One part locks a prosthetic finger against opening and releases it at the touch of a fingertip. 400 a year. It rides in the finger; zero is the knuckle centre, X to the tip, Z to the back, Y across, mm.

- It turns on a 2.5 pin at (27, 3.3), between bosses at Y ±3.55.
- Tooth roots lie at (14.7, 4.8). Their faces rise from there at 70.5 degrees from X, in two rows, Y 0.95 to 3.7 each side. They push with up to 2.8 kN.
- A link 1.5 thick swings through at Y 0.
- A window in the finger's back, Z about 7.2, is 7.4 across at X 33.2 and narrows to 3.2 at X 27.6. Its round front end is drawn out by 0.7, to X 37.6.
- Under it stands a 2.4 coil spring, whose top must stay at Z 6.
- A release piece at Y -4.4 to -3.4 comes up from below and lifts whatever it meets near (21.5, 3).

Grit, sweat, bare skin.

The part takes 2.8 kN at one end and a fingertip at the other. I put the pawl behind the pin and the button in front, so the tooth pushes the pawl almost straight at the pin and loads it in compression. The pin lies 9 degrees off the line of force, on the side that draws the pawl in.

Two arms, each 1.7 mm wide, leave 2.7 mm between them for the link. With 1.5 mm faces the pressure is 2,800 / (2 x 1.7 x 1.5) = 550 MPa, which asks for hardened 420. The shape is small and branched, so it is investment cast, and only the pawl's face is ground, from the pin hole.

The hub is 4.4 mm across and 6.7 wide, with 0.2 mm a side. The button fills the window with 0.3 mm at its sides and 1 mm in front, as it swings forward when pressed, and stands slightly proud, so a finger finds it. A recess below locates the spring. A 1.8 mm peg on the arm at minus Y gives the release piece its hold.

The model, in FreeCAD:

```python
"""Pawl lever."""

import math
import FreeCAD as App
import Part
from FreeCAD import Vector

LONG_PROXIMAL = 44.5
WALL = 1.2
LEAD_IN = 0.3
TOOTH_ROOT_R = 15.5
PAWL_Y = 3.05
TOOTH_FACE = 70.5  # heading of the face, which draws the pawl in by 9 degrees; the straight finger's pawl rests on the rim
LEVER_PIN_D = 2.5
PIN_PLAY = 0.1
LINK_WAY_Y = 1.35  # half the gap between the pawl arms, which is wider than the link and its side play
LEVER_PIVOT, HUB_R, HUB_Y = (27, 3.3), 2.2, 3.35
PAWL_ANGLE, PAWL_FACE, PAWL_SET = 18, 1.5, 1  # its face is set by the degree that the play takes, and so lies flat under load
BUTTON_X, BUTTON_D, BUTTON_UNDER, BUTTON_TOP, BUTTON_PROUD = 33.2, 6.8, 5.6, 7.4, 0.4
TAIL_X = 27.6
TAIL_D = 2.6
PEG, PEG_D, PEG_Y = (21.5, 3), 1.8, 4.4
KEEL = (19.5, 0.2)  # the pawl arm reaches down beside the release piece's head at every lift, and keeps it under the peg
COIL_FREE = 7.5
COIL_TOP = 6
CUP_D = 2.8
SEAM_X = 3  # the backs of two segments abut here when the finger is straight
BASE_ROWS = [(7, 7.8, -11.8, 12.5, 3.6, 8), (13, 7.75, -10.3, 11.6, 3.4, 7), (19, 7.6, -8.8, 10.1, 3.1, 5.5),
             (25, 7.2, -7.8, 8.2, 2.7, 4.5), (31, 6.95, -7.2, 7.2, 2.6, 3.8), (37, 6.9, -7, 7.1, 2.6, 3.6)]
NOSE_ROW = (6.8, -7, 7.1, 2.7, 3.6)


def polar(r, angle, start=(0, 0)):
    return start[0] + r * math.cos(math.radians(angle)), start[1] + r * math.sin(math.radians(angle))


def heading(a, b):
    return math.degrees(math.atan2(b[1] - a[1], b[0] - a[0]))


TOOTH_ROOT = polar(TOOTH_ROOT_R, PAWL_ANGLE)


def drop(a, ra, b, rb):
    """Two circles joined by their tangents."""
    way, lean = heading(a, b), math.degrees(math.acos((ra - rb) / math.dist(a, b)))
    a1, a2, a3 = [Vector(*p, 0) for p in (polar(ra, way + lean, a), polar(-ra, way, a), polar(ra, way - lean, a))]
    b1, b2, b3 = [Vector(*p, 0) for p in (polar(rb, way - lean, b), polar(rb, way, b), polar(rb, way + lean, b))]
    return Part.Face(Part.Wire([
        Part.Arc(a1, a2, a3).toShape(),
        Part.LineSegment(a3, b1).toShape(),
        Part.Arc(b1, b2, b3).toShape(),
        Part.LineSegment(b3, a1).toShape(),
    ]))


def between(points, y0, y1):
    """Extrudes a side view from y0 to y1."""
    corners = [Vector(x, y0, z) for x, z in points]
    return Part.Face(Part.makePolygon(corners + corners[:1])).extrude(Vector(0, y1 - y0, 0))


def rod(r, at, y0, y1):
    return Part.makeCylinder(r, y1 - y0, Vector(at[0], y0, at[1]), Vector(0, 1, 0))


def wheel(r, at, y0, y1):
    """A disc from y0 to y1, with a lead-in on both edges."""
    disc = rod(r, at, y0, y1)
    return disc.makeChamfer(LEAD_IN, [e for e in disc.Edges if isinstance(e.Curve, Part.Circle)])


def ring_through(points):
    curve = Part.BSplineCurve()
    curve.interpolate(Points=points, PeriodicFlag=True, Parameters=[float(i) for i in range(len(points) + 1)])
    return Part.Wire([curve.toShape()])


def body(rows):
    """A smooth solid along X through rows."""
    rings = []
    for x, half, under, back, *fullness in rows:
        points = []
        for k in range(24):
            c, s = polar(1, 15 * k - 82.5)
            n = fullness[s < 0]
            r = (abs(c) ** n + abs(s) ** n) ** (-1 / n)
            z = (back if s > 0 else -under) * r * s
            points.append(Vector(x, half * r * c, z))
        rings.append(ring_through(points))
    return Part.makeLoft(rings, True, False, False, 8)


PAWL_EDGE = polar(0.03, TOOTH_FACE, TOOTH_ROOT)


def lever_blank():
    x, z = LEVER_PIVOT
    # Button, which follows the back of the segment
    button = drop((TAIL_X, 0), TAIL_D / 2, (BUTTON_X, 0), BUTTON_D / 2)
    button = button.translated(Vector(0, 0, BUTTON_UNDER)).extrude(Vector(0, 0, BUTTON_TOP - BUTTON_UNDER))
    skin = body([*BASE_ROWS, (LONG_PROXIMAL + SEAM_X, *NOSE_ROW)])
    button = button.common(skin.translated(Vector(0, 0, BUTTON_PROUD)))
    web = between([(x - 0.3, z), (x + 1.9, z - 0.6), (x + 3.2, BUTTON_UNDER + 0.3), (x - 0.3, BUTTON_UNDER + 0.3)],
                  -WALL, WALL)
    hub = wheel(HUB_R, LEVER_PIVOT, -HUB_Y, HUB_Y)
    # Two pawl arms astride the link, and the peg that the release piece lifts
    arm = [PAWL_EDGE, polar(3, TOOTH_FACE - 86, PAWL_EDGE), KEEL, (x, z - 1.3), (x, z + 1.5),
           polar(PAWL_FACE, TOOTH_FACE - PAWL_SET, PAWL_EDGE)]
    arms = [between(arm, -PAWL_Y, -LINK_WAY_Y), between(arm, LINK_WAY_Y, PAWL_Y)]
    peg = rod(PEG_D / 2, PEG, -PEG_Y, -PAWL_Y)
    return button.multiFuse([web, hub, *arms, peg]).removeSplitter()


def spring_seat():
    """The recess under the button for the pawl spring's end."""
    return Part.makeCylinder(CUP_D / 2, COIL_FREE, Vector(BUTTON_X, 0, COIL_TOP - COIL_FREE))


def lever_hole():
    """The pin's hole, countersunk at one end."""
    r = (LEVER_PIN_D + PIN_PLAY) / 2
    hole = rod(r, LEVER_PIVOT, -HUB_Y - 1, HUB_Y + 1)
    mouth = Part.makeCone(r, r + 2 * LEAD_IN, 2 * LEAD_IN,
                          Vector(LEVER_PIVOT[0], -HUB_Y + LEAD_IN, LEVER_PIVOT[1]), Vector(0, -1, 0))
    return [hole, mouth]


lever = lever_blank().cut(spring_seat())
for tool in lever_hole():
    lever = lever.cut(tool)

result = lever.removeSplitter()
Part.show(result)
```
